Twelve cables of up to 9 mm roll in a U round a robot's waist as it turns ±165°. This piece is the outer wall of their channel. Heights count from the channel's floor, radii from the waist axis. The outermost cable reaches a radius of 132.6 mm. Outside stands a raw cast wall, at 140 mm near the floor and 135.8 at the top, and a turning roof passes 159 mm up. The floor plate reaches 134.5 mm. The cables enter through a sector of 92°, below a ledge whose underside is 111 mm up and which this wall must hold. 200 a year; dry, with some grinding dust.

The cables rub along this wall for life, so it must be smooth and stay free of rust and flaking paint. Bare stainless sheet does that. There are only 3.2 mm between the outermost cable and the casting at the top, so I use 1 mm sheet at an inside radius of 133 mm. That leaves 0.4 mm to the cable and 1.8 mm to the casting.

The wall is 157 mm high, 2 mm short of the turning roof. The blank is laser-cut with its gateway, 92° wide and 111 mm high, then rolled and welded. The gateway's top meets the underside of the ledge, so the ledge can be welded to the sheet just above it. I put the seam over the middle of the gateway, where only 46 mm of height is left to weld instead of 157. The cables' upper run still rubs across it there, with 0.4 mm to spare, and a raw bead could fill that gap, while a burr would cut into the jackets. So the weld is ground flush and smooth on the inside, and all cut edges are deburred, before the ledge goes in. The gateway's edges and the top one, beside the upper run, are broken by 0.2 mm on both faces of the sheet, which leaves 0.6 mm of its thickness flat.

CAD program (CadQuery, mm):

```python
"""Trough outer shell."""

import math
import cadquery as cq


def polar(radius, angle):
    return radius * math.cos(math.radians(angle)), radius * math.sin(math.radians(angle))


def turned(profile):
    """A body of revolution from (radius, height) points."""
    return cq.Workplane("XZ").polyline(profile).close().revolve(360, (0, 0, 0), (0, 1, 0))


DRUM_HEIGHT = 170
BASE_WALL = 8
WELL_FLOOR = BASE_WALL + 3
TROUGH_OUTER = 133
TROUGH_SHEET = 1
TROUGH_PLATE = 2
TROUGH_FLOOR = WELL_FLOOR + TROUGH_PLATE
LEDGE_Z = 124
GATEWAY = (-16, 76)
TROUGH_HEIGHT = DRUM_HEIGHT - TROUGH_FLOOR
OUTER_SHELL = (TROUGH_OUTER, LEDGE_Z - TROUGH_FLOOR)
SHELL_SEAM = 0.4  # welded shut, and ground flush on the inside
SHEET_BREAK = 0.2  # on the cut edges that the cables meet


def make_trough_shell(radius, gateway):
    """Rolled from sheet, with its seam above the middle of the gateway, on +x."""
    half, near, far = (GATEWAY[1] - GATEWAY[0]) / 2, radius + SHEET_BREAK, radius + TROUGH_SHEET - SHEET_BREAK
    wide = half + math.degrees(3 / radius)
    side = [(near - 3, wide), (near, half), (far, half), (far + 3, wide), (2 * radius, wide)]
    # it widens toward both faces of the sheet, which breaks the gateway's edges
    opening = (
        cq.Workplane("XY")
        .polyline([polar(r, -angle) for r, angle in side] + [polar(r, angle) for r, angle in side[::-1]])
        .close()
        .extrude(gateway + 3)
        .intersect(turned([(near - 2, 0), (far + 2, 0), (far + 2, gateway + 2), (far, gateway), (near, gateway), (near - 2, gateway + 2)]))
    )
    seam = cq.Workplane("XY").box(2 * radius, SHELL_SEAM, TROUGH_HEIGHT, centered=(False, True, False))
    return (
        turned([(radius, 0), (radius + TROUGH_SHEET, 0), (radius + TROUGH_SHEET, TROUGH_HEIGHT - SHEET_BREAK), (far, TROUGH_HEIGHT), (near, TROUGH_HEIGHT), (radius, TROUGH_HEIGHT - SHEET_BREAK)])
        .cut(opening)
        .cut(seam)
    )


result = make_trough_shell(*OUTER_SHELL)
```
